The rotor of a robot joint drives its planetary stage through this part. Zero is the front face of the rotor's hub.

- Hub (aluminium): a 5.00 mm bore, 3.8 mm deep, then a 4 mm hexagon down to a magnet at 8.5 mm. The joint must have no play, as 2.2 N m reverses constantly.
- Three planets: 34 teeth, module 0.5, 20 degrees, not shifted, 11.7 mm off the axis, 0.65 to 7.65 mm in front. Each mesh carries 242 N. The ratio of 7.75 against an 81-tooth ring must come out exactly.
- Front journal: a separate sleeve with a 4 mm socket, from 8 to 9.6 mm in front. An M2 screw through it reaches back to 6.4 mm and draws the two together.
- The part enters from behind through a 7.6 mm hole.
- Up to 2,441 rpm, greased.
- Make 5,000 a year.

The ratio sets 12 teeth: 1 + 81/12 = 7.75. So few teeth would be undercut, so the profile is shifted by 0.42, where about 0.3 is the least. The tips are cut back to 7.3 mm, which keeps a land on them and passes the hole. Contact pressure is about 1,300 MPa (475 × √(242/(7 × 6.1) × 1.35)), hence case-hardened 16MnCr5.

Gear and shaft are one piece, as a root circle of 5.17 mm leaves no room for a bore that carries torque. Both ends are thinner than the root circle, so the hob runs out freely.

At the rear a land of 5.02 mm is pressed into the hub and centres the gear. Behind it a hexagon, 4.015 mm across flats, is pressed in too and takes the torque without play; its core sees 16 × 2,190/(π × 4³) = 174 MPa. Its chamfered end finds the hub's hexagon before the land bites. In front a 3.98 mm spigot enters the sleeve and holds the M2 thread.

CAD program (build123d, mm):

```python
"""Sun shaft. The sun is cut on its shaft, whose ends lie under the root circle; z = 0 is the teeth's rear end."""

import math
from build123d import *

PITCH = {2: 0.4, 2.5: 0.45, 3: 0.5, 4: 0.7}
DRILL_POINT, DRILL_PAST = 140, 2  # degrees; pitches drilled past a thread
EDGE, LEAD_IN = 0.2, 0.3
LENGTH = 40
FLANGE_PROUD = 4
BOSS_H = 3.5
FLANGE_D = 30
THROAT_DEPTH = 7
OUTPUT_BEARING = (FLANGE_D, 42, 7, 32.3, 39.4)  # 6806-2RS
FRONT_BEARING = (6, 12, 4, 7.7, 10.3)  # MR126-ZZ
MODULE, PRESSURE_ANGLE, BACKLASH = 0.5, 20, 0.03
SUN_Z = 12
SUN_SHIFT = 0.42
PLANET_W = 7
SUN_TIP = 7.3
SUN_ROOT = MODULE * (SUN_Z - 2.5 + 2 * SUN_SHIFT)
SUN_OVERHANG, TOOTH_LEAD = 0.4, 0.4
SHIM_T = 0.2
END_PLAY = 0.1
GEAR_ROOM = PLANET_W + 2 * SHIM_T + END_PLAY
SUN_PRESS = 0.02
SLIP = 0.04
COLLAR_T = 1.5
SEAT_DEPTH = 2.5
SHANK_D = 5
SHANK_L = 7.5
SHANK_LAND = 3.2
HEX_AF, HEX_D, HEX_FROM, HEX_LEAD = 4, 4.6, 3.6, 0.5  # the sun's tail; its chamfer finds the hub's hexagon before the land bites
HEX_PRESS = 0.015  # across the flats, a press fit in a hexagon broached to H7: the torque reverses, so the tail has no play
SPIGOT_D, SPIGOT_L, SUN_THREAD = 4, 1.7, 4
SLEEVE_COLLAR_T = 0.4
SLEEVE_SOCKET = 1.6
SMALL_M = 2
Z_FACE = LENGTH - FLANGE_PROUD
Z_OUTPUT_BEARING = Z_FACE + BOSS_H - SEAT_DEPTH - OUTPUT_BEARING[2]
Z_GEARS = Z_OUTPUT_BEARING - COLLAR_T - GEAR_ROOM
Z_SUN = Z_GEARS - SUN_OVERHANG
Z_FRONT_BEARING = LENGTH - THROAT_DEPTH - FRONT_BEARING[2]
SUN_W = Z_FRONT_BEARING - SLEEVE_COLLAR_T + SLEEVE_SOCKET - SPIGOT_L - Z_SUN


def tan(degrees):
    return math.tan(math.radians(degrees))


def polar(radius, degrees):
    return radius * math.cos(math.radians(degrees)), radius * math.sin(math.radians(degrees))


def spaced(count, first=0):
    return [first + k * 360 / count for k in range(count)]


def chamfered(profile):
    """The corners (diameter, z) of a closed profile; a third number is that corner's chamfer."""
    corners = []
    for k, (d, z, *chamfer) in enumerate(profile):
        if not chamfer:
            corners.append((d, z))
            continue
        for other in (profile[k - 1], profile[(k + 1) % len(profile)]):
            share = chamfer[0] / math.hypot((other[0] - d) / 2, other[1] - z)
            corners.append((d + (other[0] - d) * share, z + (other[1] - z) * share))
    return corners


def half_section(profile):
    with BuildSketch(Plane.XZ, mode=Mode.PRIVATE) as section:
        with BuildLine():
            Polyline([(d / 2, z) for d, z in chamfered(profile)], close=True)
        make_face()
    return section.sketch


def turned(profile):
    with BuildPart(mode=Mode.PRIVATE) as piece:
        revolve(half_section(profile), Axis.Z)
    return piece.part


def point_of(drill):
    return drill / 2 / tan(DRILL_POINT / 2)


def blind_thread(m, depth, countersunk=True):
    """From its mouth down to the point of its core hole."""
    core, drilled = m - PITCH[m], depth + DRILL_PAST * PITCH[m]
    mouth = [(m + 2 * EDGE, 0), (m, -EDGE)] if countersunk else [(m, 0)]
    return turned([(0, 0), *mouth, (m, -depth), (core, -depth), (core, -drilled), (0, -drilled - point_of(core))])


def flank(teeth, shift, thinning, inner, outer):
    """An involute flank as (radius, degrees from the tooth's middle), from the base circle or the inner radius out."""
    alpha = math.radians(PRESSURE_ANGLE)
    base = MODULE * teeth / 2 * math.cos(alpha)
    half = (math.pi / 2 + 2 * shift * math.tan(alpha) - thinning / MODULE) / teeth + math.tan(alpha) - alpha
    first, last = (math.sqrt(max(r / base, 1) ** 2 - 1) for r in (inner, outer))
    rolls = [first + (last - first) * k / 4 for k in range(5)]
    return [(base * math.hypot(1, t), math.degrees(half - t + math.atan(t))) for t in rolls]


def toothed(teeth, shift, thinning, inner, outer):
    """The outline of a spur gear, with a tooth on +x."""
    side = flank(teeth, shift, thinning, inner, outer)
    rising, falling = ([polar(r, way * a) for r, a in side] for way in (-1, 1))
    root = side[0][1]
    with BuildLine(mode=Mode.PRIVATE) as tooth:
        Spline(rising)
        Line(rising[-1], falling[-1])
        Spline(falling)
        if side[0][0] > inner + 0.01:
            Line(polar(inner, -root), rising[0])
            Line(falling[0], polar(inner, root))
        Line(polar(inner, root), polar(inner, 360 / teeth - root))
    with BuildSketch(mode=Mode.PRIVATE) as gear:
        make_face([edge.rotate(Axis.Z, a) for a in spaced(teeth) for edge in tooth.edges()])
    return gear.sketch


SHANK = [(0, 0), (SHANK_D + SUN_PRESS, 0), (SHANK_D + SUN_PRESS, -SHANK_LAND), (HEX_D, -HEX_FROM), (HEX_D, -SHANK_L, HEX_LEAD), (0, -SHANK_L)]

with BuildPart() as sun:
    extrude(toothed(SUN_Z, SUN_SHIFT, BACKLASH, SUN_ROOT / 2, SUN_TIP / 2), amount=SUN_W)
    revolve(half_section([(SUN_TIP - 2 * TOOTH_LEAD, SUN_W), (SUN_TIP + 2, SUN_W), (SUN_TIP + 2, SUN_W - TOOTH_LEAD - 1)]), Axis.Z, mode=Mode.SUBTRACT)
    revolve(half_section(SHANK), Axis.Z)
    revolve(half_section([(0, SUN_W), (SPIGOT_D - SLIP / 2, SUN_W), (SPIGOT_D - SLIP / 2, SUN_W + SPIGOT_L, LEAD_IN), (0, SUN_W + SPIGOT_L)]), Axis.Z)
    with Locations((0, 0, SUN_W + SPIGOT_L)):
        add(blind_thread(SMALL_M, SUN_THREAD), mode=Mode.SUBTRACT)
    with BuildSketch(Plane.XY.offset(-HEX_FROM)):
        Circle(SHANK_D)
        RegularPolygon((HEX_AF + HEX_PRESS) / 2, 6, major_radius=False, mode=Mode.SUBTRACT)
    extrude(amount=-SHANK_L, mode=Mode.SUBTRACT)

result = sun.part
```
